Picture a gripper finger carried by an arm and a parallel link, so that it moves without turning. Its datum is the arm's pivot. The link's pivot is 7.65 mm toward the jaw side and 19.25 mm ahead. Both pins have 3.97 mm shoulders 30 mm long, which must end inside the far side so that the nut bears on the finger. In the middle of each pin sits a 2 mm arm or link between two 12.7 mm sleeves, with 0.25 mm to spare. The arm swings in from the jaw side, through 78°. The gripping plane is 12.75 mm from the datum, and the tip may lie up to 55 mm ahead. A separate back cover is held by 3 mm push rivets on both sides, 10.2 mm ahead of the datum and at 4.1 mm inward, 37.6 mm ahead. A block jammed between the two jaws presses 136 N on the middle of the face and pulls 266 N at the link pivot. Left and right fingers together come to 4,800 a year, and no moulds or dies are available.

Long pins need a support at each end, and the jaw needs a broad face, so the finger is a U: two cheeks joined by the gripping face. It is one laser blank of 1.5 mm 5052-H32 with two bends.

The inside width is 12.7 + 2 + 12.7 + 0.25 = 27.65 mm. Outside it is 30.65, so a 30 mm shoulder stops 0.65 mm short of the nut. The pivot holes are reamed in line after bending, because bend scatter would otherwise misalign them.

The face covers only the last 19.5 mm, from 30 to 49.5 mm ahead; above it the jaw side stays open for the arm and link. With 136 N on its middle it sees 136 x 29.15 / 4 / 7.3 = 135 MPa, under the alloy's 193.

The rivet holes are 3.4 mm, to take up bend scatter. The U is symmetric about its middle plane, so turned over it is the opposite finger.

The model, in CadQuery:

```python
"""Finger. Both cheeks and the gripping face, one U; turned over, it is the other finger."""

import math
import cadquery as cq

GEAR_CENTRES = 24.5
LINK_CENTRES = 9.2
LINK_DROP = 19.25  # link pivots ahead of the arm pivots
GEAR_X = GEAR_CENTRES / 2
LINK_X = LINK_CENTRES / 2
LINK_INSET = GEAR_X - LINK_X
PLATE_T = 2  # bracket, arms and links
FINGER_T = 1.5
BEND_RATIO = 1  # inside bend radius over thickness, the least that 5052-H32 takes
EYE_BORE = 4
SLEEVE_PLAY = 0.25  # each pin's lock nut is run up until it touches, and backed off half a turn, since the nylon sleeves grow with damp and warmth
LEAD_IN, LEAD_IN_ANGLE = 0.3, 90  # at reamed and tapped holes
BLEND_R = 1
SLEEVE_L = 12.7
FINGER_L, KNEE_L, KNEE_ANGLE = 49.5, 30, 25
FINGER_INSIDE = 2 * SLEEVE_L + PLATE_T + SLEEVE_PLAY  # at the pivots the cheeks are springy, and follow sleeves and nut through the bends' scatter
FINGER_D = FINGER_INSIDE + 2 * FINGER_T
FINGER_HEAD_R, HEEL_R, LUG_D = 5, 2, 6.4
NECK_X, THROAT_X, THROAT_R = 4, 8.5, 0.5  # the cheek's inner edge, at the pivot and at the knee
JAW_X = 12.75  # the jaws meet before an arm's eye can reach its link
FINGER_BEND = (BEND_RATIO + 1) * FINGER_T  # outside radius
CHEEK_END = JAW_X - FINGER_BEND
JAW_L = FINGER_L - KNEE_L
JAW_FLAT = FINGER_D - 2 * FINGER_BEND
SLANT_L = JAW_L / math.cos(math.radians(KNEE_ANGLE))
HEEL_X = JAW_L * math.tan(math.radians(KNEE_ANGLE)) - FINGER_HEAD_R
RIVET_INSET, RIVET_DROP = 5, 10.2
CHEEK_HOLE = 3.4
KNEE = cq.Location((-FINGER_HEAD_R, -KNEE_L, 0), (0, 0, 1), KNEE_ANGLE)
RIVETS = [
    (RIVET_INSET - FINGER_HEAD_R, -RIVET_DROP),
    (KNEE * cq.Location((RIVET_INSET, -SLANT_L / 2, 0))).toTuple()[0][:2],
]
FINGER_PIVOTS = [(0, 0), (LINK_INSET, -LINK_DROP)]


def cheek_panel():
    knee, heel, throat = (-FINGER_HEAD_R, -KNEE_L), (HEEL_X, -FINGER_L), (THROAT_X, -KNEE_L)
    outside = cq.Workplane("XY", origin=(0, 0, -FINGER_D / 2))
    panel = (
        outside.polyline([
            (-FINGER_HEAD_R, 0), knee, heel, (CHEEK_END, -FINGER_L),
            (CHEEK_END, -KNEE_L), throat, (NECK_X, 0),
        ])
        .close()
        .extrude(FINGER_T)
    )
    for corner, radius in ((knee, FINGER_BEND), (heel, HEEL_R), (throat, THROAT_R)):
        nearest = cq.selectors.NearestToPointSelector((*corner, -FINGER_D / 2))
        panel = panel.edges("|Z").edges(nearest).fillet(radius)

    head = outside.circle(FINGER_HEAD_R).extrude(FINGER_T)
    lug = outside.pushPoints(FINGER_PIVOTS[1:]).circle(LUG_D / 2).extrude(FINGER_T)
    inner_edge = cq.selectors.BoxSelector(
        (NECK_X, THROAT_R - KNEE_L, -FINGER_D), (THROAT_X, -BLEND_R, 0)
    )
    return (
        panel.union(head)
        .union(lug)
        .edges("|Z")
        .edges(inner_edge)
        .fillet(BLEND_R)
        .copyWorkplane(cq.Workplane("XY"))
        .pushPoints(RIVETS)
        .hole(CHEEK_HOLE)
    )


def half_jaw():
    outer, inner = FINGER_BEND, BEND_RATIO * FINGER_T
    diagonal = math.sqrt(0.5)
    # drawn from the bend's axis
    return (
        cq.Workplane("XZ", origin=(CHEEK_END, -KNEE_L, -JAW_FLAT / 2))
        .moveTo(0, -outer)
        .threePointArc((outer * diagonal, -outer * diagonal), (outer, 0))
        .lineTo(outer, JAW_FLAT / 2)
        .lineTo(inner, JAW_FLAT / 2)
        .lineTo(inner, 0)
        .threePointArc((inner * diagonal, -inner * diagonal), (0, -inner))
        .close()
        .extrude(JAW_L)
    )


finger = (
    cheek_panel()
    # YX faces out of the cheek, with x and y swapped
    .copyWorkplane(cq.Workplane("YX", origin=(0, 0, -FINGER_D / 2)))
    .pushPoints([(y, x) for x, y in FINGER_PIVOTS])
    .cskHole(EYE_BORE, EYE_BORE + 2 * LEAD_IN, LEAD_IN_ANGLE)
    .union(half_jaw())
)

result = finger.mirror("XY", union=True)
```
